A wheel that turns a toothed belt through 90 degrees by its smooth back, beside the drive pulley of a robot carriage; 600 a year. The belt is 25 mm wide, must not be bent backward round less than 60 mm, runs at 1 m/s and pulls with 600 N at rest and about 1.7 kN at worst. The wheel runs on two 6001 bearings (12 x 28 x 8 mm) on a fixed axle, inside a 34 mm wide window centred on the belt, with the next wheel's axis 131 mm away.

At 64 mm the running face stays above the belt's 60 mm limit. Rims of 68 mm, each 2.5 mm thick, keep the belt on track and leave 26 mm between them for its 25 mm. The whole wheel is 31 mm wide, so it clears the window by 1.5 mm each side.

A 90 degree turn loads the wheel with √2 times the belt's pull: 850 N at rest, about 2.4 kN at worst. A bearing in each end shares this evenly about the belt's middle. The seats are bored 0.014 mm under 28 mm for a press fit, 8 mm deep, against shoulders of 25 mm bore, with a lead-in at each mouth.

Everything is round, so it is turned from 6061 bar. Anodising hardens the running face; the bearing seats are masked.

The model, in CadQuery:

```python
"""Idler."""

import cadquery as cq

SEAT_PRESS = 0.014
BEARING = {"608": (8, 22, 7, 12.5), "6001": (12, 28, 8, 17.1)}                                           # bore, outside, width, inner ring
IDLER_D, IDLER_W, IDLER_RIM, IDLER_RIM_T = 64, 31, 68, 2.5                             # the belt's back bears 60 at the least


def spin(profile):
    """Revolves a profile of (diameter, z) about z."""
    return (
        cq.Workplane("XZ")
        .polyline([(d / 2, z) for d, z in profile])
        .close()
        .revolve(360, (0, 0, 0), (0, 1, 0))
    )


def bearing_seats(bearing, width):
    """The bore of a wheel with a bearing in each end, from z = width down to 0."""
    _, d, deep, _ = BEARING[bearing]
    half = [(d + 1, 0), (d - SEAT_PRESS, 0.5), (d - SEAT_PRESS, deep), (d - 3, deep)]
    return [(across, width - z) for across, z in half] + half[::-1]


idler = spin([(IDLER_RIM, 0), (IDLER_RIM, IDLER_RIM_T), (IDLER_D, IDLER_RIM_T), (IDLER_D, IDLER_W - IDLER_RIM_T), (IDLER_RIM, IDLER_W - IDLER_RIM_T),
              (IDLER_RIM, IDLER_W), *bearing_seats("6001", IDLER_W)])

result = idler
```
